The skin of a removable cover is needed, for the equipment bay of a model aircraft with a foam body. Distances are along the body from the wing's leading edge.

The bay opening is 100 mm wide, from 162 mm ahead to 194 mm behind. The body's top is straight across. Lengthwise it is level from 15 mm ahead to 10 mm behind, then falls away on a 731 mm radius forward, as far as 173 mm ahead, and a 2374 mm radius rearward. Beyond 173 mm it bends down more sharply. A second cover begins 205 mm behind. A foam frame, glued under your part, fills the opening and grips its walls.

Your part stops the cover at its seated height and gives fingers something to lift. At top speed the air may pull on it with up to 18.5 N, spread evenly. It gets dropped on grass. We build 20 aircraft a year, one each.

The frame does the gripping, so a thin sheet is enough: 18.5 N over this area is under 400 Pa. I choose 4 mm expanded polypropylene foam, the same as the frame's, which shrugs off a drop. Glue holds poorly on smooth polypropylene, so both faces are pricked where they meet, and a foaming polyurethane glue keys into the holes.

Once curved, the sheet is 388 mm long and 125 mm wide. It overlaps the opening by 12.5 mm on each side, 22 mm in front and 9 mm behind. That rim lands on the body as the stop, all but its foremost 11 mm, where the body bends away by about 0.5 mm. Its 4 mm edge is what the fingers lift. The rear edge stays 2 mm short of the next cover.

The piece is cut from flat sheet and curved hot over a form to the body's own radii. It then lies on the frame without springing, so the glue isn't pulled at the ends. A form is cheap enough for 20 a year. The frame's outline is scribed on the underside, to glue it by.

The part in build123d (millimetres):

```python
"""Front lid."""

from math import atan2, cos, degrees, radians, sin
from build123d import *

CHORD_Z = 30  # root chord line above the belly
UP, DOWN = 1, -1
NOSE_X = 226
TAIL_X = -480
TAIL_T = 20
POD_H = 87
NOSE_ARCS = {UP: [(22, 42), (100, 12.5)], DOWN: [(14, 20), (250, 3)]}  # from the tip: radius, slope at its end
FLAT_END_X = {UP: -10, DOWN: -300}  # where the flat of the crest and of the belly ends
POD_DEPTH = {UP: POD_H - CHORD_Z, DOWN: CHORD_Z}
LID_T = 4
FRONT_LID = (-203, 184, 125)  # rear x, front x, width


def pod_line(side):
    """The top or belly line from nose to tail: (x, z, slope) of each point, and the radius that leads to it (0: straight)."""
    x, rise, slope = NOSE_X, 0, 90
    line = [(x, CHORD_Z, slope, 0)]
    for radius, end in [*NOSE_ARCS[side], (None, 0)]:
        radius = radius or (POD_DEPTH[side] - rise) / (1 - cos(radians(slope)))
        x -= radius * (sin(radians(slope)) - sin(radians(end)))
        rise += radius * (cos(radians(end)) - cos(radians(slope)))
        slope = end
        line.append((x, CHORD_Z + side * rise, slope, radius))
    line.append((FLAT_END_X[side], CHORD_Z + side * rise, 0, 0))
    run, fall = FLAT_END_X[side] - TAIL_X, POD_DEPTH[side] - TAIL_T / 2
    line.append((TAIL_X, CHORD_Z + side * TAIL_T / 2, -2 * degrees(atan2(fall, run)), (run**2 + fall**2) / (2 * fall)))
    return line


TOP_LINE = pod_line(UP)
CREST_X, FORE_R = TOP_LINE[-3][0], TOP_LINE[-3][3]
AFT_R = TOP_LINE[-1][3]


def top_slope(x):
    """Slope of the pod's top between its tail and the nose rounding; positive ahead of the crest."""
    radius, off = (FORE_R, x - CREST_X) if x > CREST_X else (AFT_R, min(x - FLAT_END_X[UP], 0))
    return degrees(atan2(off, (radius**2 - off**2) ** 0.5))


def top_point(x, proud=0):
    """(x, z) of the point that stands proud of the pod's top at x."""
    slope = radians(top_slope(x))
    radius = FORE_R if x > CREST_X else AFT_R
    return x + proud * sin(slope), POD_H - radius * (1 - cos(slope)) + proud * cos(slope)


def top_strip(rear, front, inner, outer):
    """Side view of a layer that follows the pod's top, between two heights above it."""
    stations = [rear, *(x for x in (FLAT_END_X[UP], CREST_X) if rear < x < front), front]
    with BuildSketch(Plane.XZ) as strip:
        with BuildLine():
            for proud in (inner, outer):
                for a, b in zip(stations, stations[1:]):
                    if (a, b) == (FLAT_END_X[UP], CREST_X):
                        Line(top_point(a, proud), top_point(b, proud))
                    else:
                        ThreePointArc(top_point(a, proud), top_point((a + b) / 2, proud), top_point(b, proud))
            for x in (rear, front):
                Line(top_point(x, inner), top_point(x, outer))
        make_face()
    return strip.sketch


def lid(rear, front, width):
    # its underside has the plug's outline scribed on it, to glue it by; that line is not drawn
    with BuildPart() as sheet:
        extrude(top_strip(rear, front, 0, LID_T), amount=width / 2, both=True)
    return sheet.part


result = lid(*FRONT_LID)
```
